A fork that carries a 256 kg head has a hollow cross beam with an arm bolted to each end. Needed: the part that closes a beam end and takes the arm, 20 a year, the same for both ends. Datum: the beam's axis, y across, z up.

- Beam: steel tube, 120 mm in y, 200 mm in z, wall 6 mm.
- Arm root, 28 mm thick in all, an inner plate of 10 mm aluminium and an outer casting of 18 mm aluminium A356: 13.5 mm holes for M12 screws at y ±30, z -60, 0 and 60; holes for 8 mm pins at y 0, z ±32.
- On the left, the arm's inner plate must stay fixed while its outer casting is off. It has countersunk M10 holes at y ±30, z ±30.
- Cables pass through the middle in a 25 mm opening.
- Loads on the joint: 1.1 kN m about the beam's axis; 1.5 kN m bending the arm sideways when the fork is rolled over.
- The arm must return to the same place after service.

A plate of S235, 120 x 200 x 18 mm when finished, with the beam's 12 mm corner radius, is laser-cut from 20 mm plate and welded on the end of the tube. Welding warps it, so the face is milled down to 18 mm afterwards, and only then are threads and pin holes made.

Friction carries the moment about the beam's axis. An M12 screw of class 10.9 clamps with about 53 kN, which at a friction of 0.15 holds 8 kN. Four screws at 67 mm and two at 30 mm from the axis hold 2.6 kN m against 1.1. Sideways bending adds about 5 kN to the most loaded screw.

The arm's casting does not bear this clamp under a bare screw head: 53 kN on the 111 mm² between the 18 mm head and the 13.5 mm hole is about 480 MPa, and the aluminium yields at about 200. The head would sink in and the clamp, with its 2.6 kN m, would be lost. So each M12 must have a hardened steel washer, 24 mm wide and 2.5 mm thick, which brings the pressure down to about 170 MPa.

With that washer a 45 mm screw has only 14.5 mm of thread behind the 28 mm root, so the screws must be 50 mm long: they fill all 18 mm and end 1.5 mm inside the hollow beam. Two reamed holes for 8 mm pins bring the arm back to its place. The four M10 threads are used only on the left, but both ends have them, so there is one part.

CAD program (CadQuery, mm):

```python
"""Beam end. Its x is the beam's y, and its y the beam's z; the tube is welded on at z = 0, and the arm lies on z = 18."""

import cadquery as cq

FORK_H = 200
BEAM_D = 120
BEAM_R = 12
BEAM_END_T = 18
ROOT_SCREWS, ROOT_DOWELS, ROOT_CABLE = [(y, z) for y in (-30, 30) for z in (-60, 0, 60)], (-32, 32), 25
LINER_ROOT_SCREWS = [(y, z) for y in (-30, 30) for z in (-30, 30)]  # hold the left liner while its casting is off
ROOT_DOWEL = (8, 30)

result = (
    cq.Workplane("XY")
    .rect(BEAM_D, FORK_H)
    .extrude(BEAM_END_T)
    .edges("|Z")
    .fillet(BEAM_R)
    .faces(">Z")
    .workplane(origin=(0, 0, BEAM_END_T))
    .hole(ROOT_CABLE)
    .pushPoints(ROOT_SCREWS)
    .hole(12)
    .pushPoints(LINER_ROOT_SCREWS)
    .hole(10)
    .pushPoints([(0, z) for z in ROOT_DOWELS])
    .hole(ROOT_DOWEL[0] - 0.02)
)
```
